Inside a sealed, dry box, one part must hold the battery down and carry the circuit board above it. Datum is the box floor under the battery's centre; x forward, y across, z up.

The 0.72 kg battery measures 68 x 132 x 39 mm. On top, at y ±52, lie two soft pads 4 mm thick, to be squeezed by about 30%. Four screw posts for 3.5 x 12 mm screws end at z 11.5, at x ±24, y ±78.

The board is 66 x 180 mm, centred at x 0.5, with its underside at z 51.5. From its own centre, its holes for 2.9 mm screws are at (-28.5, ±30), (28.5, ±35) and (0, ±85.5). The space runs from x -36 to 37 and y ±110.

If the robot is set down hard upside down, at 10 g, the battery pushes up against this part with 71 N. 30,000 a year.

Four low posts and a board high above them suggest a plate on legs, moulded in one piece. ABS is stiff enough, and the box is dry.

The plate is 2.5 mm thick with its underside at z 41.8, which squeezes the pads from 4 to 2.8 mm. Four hollow legs, 13 mm across, reach down to the posts. Screws drop in from above and clamp a 2.5 mm floor at the foot, so short screws do.

The 71 N acts at the pads, 26 mm inside the legs: 35.5 x 26 = 920 N mm. Four ribs, 6 mm high, run along the top. Counted alone, they would see about 23 MPa, which ABS bears. They end 1.2 mm under the board.

Six bosses set the board at z 51.5, with plain cored holes for thread-forming screws. Plate, bosses and legs all draw in one direction, so the mould needs no slides.

The part in build123d (millimetres):

```python
"""Battery tray. Holds the pack down and carries the main board. The brief's datum lies at (76, 0, 30.5) here."""

import math
from build123d import *

SIDES = (-1, 1)  # right, left
Z = Vector(0, 0, 1)
CUT = Mode.SUBTRACT
PILOT = {2.9: 2.4, 3.5: 2.9, 4.2: 3.5}  # cored holes for thread-forming screws
CLEAR = {2.9: 3.3, 3.5: 4, 4.2: 4.8, 3: 3.4, 4: 4.5}
BOSS = {2.9: 6.4, 3.5: 7.6, 4.2: 9}
BOX_Z = (27, 126)
BOX_WALL = 3.5
PACK = (68, 132, 39)
PACK_PAD = (48, 10, 4)
PACK_Z = BOX_Z[0] + BOX_WALL
TRAY_Z, TRAY_FOOT, TRAY_WALL = PACK_Z + PACK[2] + 0.7 * PACK_PAD[2], 42, 2.5
TRAY_SCREWS = [(x, s * 78) for x in (52, 100) for s in SIDES]
BOARD, BOARD_X, BOARD_Z = (66, 180, 1.6), 76.5, 82
BOARD_HOLES = [(x, s * y) for x, y in ((-28.5, 30), (28.5, 35), (0, 85.5)) for s in SIDES]


def slope(degrees):
    return math.tan(math.radians(degrees))


def polar(r, degrees, z=0):
    return Vector(r * math.cos(math.radians(degrees)), r * math.sin(math.radians(degrees)), z)


def pin(d, at, length, axis=Z, draft=1):
    """A round boss or hole, d across at its root, that narrows along the axis."""
    base = Plane(origin=at, z_dir=axis)
    return Solid.make_cone(d / 2, d / 2 - length * slope(draft), length, base) if draft else Solid.make_cylinder(d / 2, length, base)


def pilot(screw, at, depth, axis):
    """The cored hole for a thread-forming screw."""
    return pin(PILOT[screw], at, depth, axis, 0.55)


def plan(z, x0, x1, y0, y1, r=0, r_front=None):
    """A rectangle at height z; its corners at x0 have radius r, those at x1 r_front."""
    if not r:
        return Wire.make_polygon([(x0, y0, z), (x1, y0, z), (x1, y1, z), (x0, y1, z)])
    q = r_front or r
    corners = [(Vector(x1 - q, y0 + q, z), q), (Vector(x1 - q, y1 - q, z), q), (Vector(x0 + r, y1 - r, z), r), (Vector(x0 + r, y0 + r, z), r)]
    arcs = [[c + polar(a, 90 * k + t) for t in (-90, -45, 0)] for k, (c, a) in enumerate(corners)]
    return Wire([e for a, b in zip(arcs, arcs[1:] + arcs[:1]) for e in (Edge.make_three_point_arc(*a), Edge.make_line(a[2], b[0]))])


def pad(x, y, z, r=0, draft=1):
    """A rib, pad or pocket over the ranges x and y that narrows from z[0] to z[1]."""
    (x0, x1), (y0, y1), d = sorted(x), sorted(y), abs(z[1] - z[0]) * slope(draft)
    return Solid.make_loft([plan(z[0], x0, x1, y0, y1, r), plan(z[1], x0 + d, x1 - d, y0 + d, y1 - d, r and max(r - d, 0.5))], True)


def about(middle, half):
    return middle - half, middle + half


top = TRAY_Z + TRAY_WALL
with BuildPart() as tray:
    add(pad(about(BOARD_X, BOARD[0] / 2 + 1), about(0, BOARD[1] / 2 + 1), (TRAY_Z, top), 4))
    add([pin(13, (x, y, TRAY_Z), TRAY_Z - TRAY_FOOT, -Z) for x, y in TRAY_SCREWS])
    add([pin(BOSS[2.9], (BOARD_X + x, y, BOARD_Z), BOARD_Z - top, -Z, -1) for x, y in BOARD_HOLES])
    add([pad(about(BOARD_X + x, 0.9), about(0, BOARD[1] / 2 - 1), (top, BOARD_Z - 1.2)) for x in (-15, -7, 7, 15)])
    add([hole for x, y in TRAY_SCREWS for hole in (pin(8.8, (x, y, top), top - TRAY_FOOT - TRAY_WALL, -Z), pin(CLEAR[3.5], (x, y, TRAY_FOOT), TRAY_WALL, Z, 0))], mode=CUT)
    add([pilot(2.9, (BOARD_X + x, y, BOARD_Z), 10, -Z) for x, y in BOARD_HOLES], mode=CUT)

result = tray.part
```
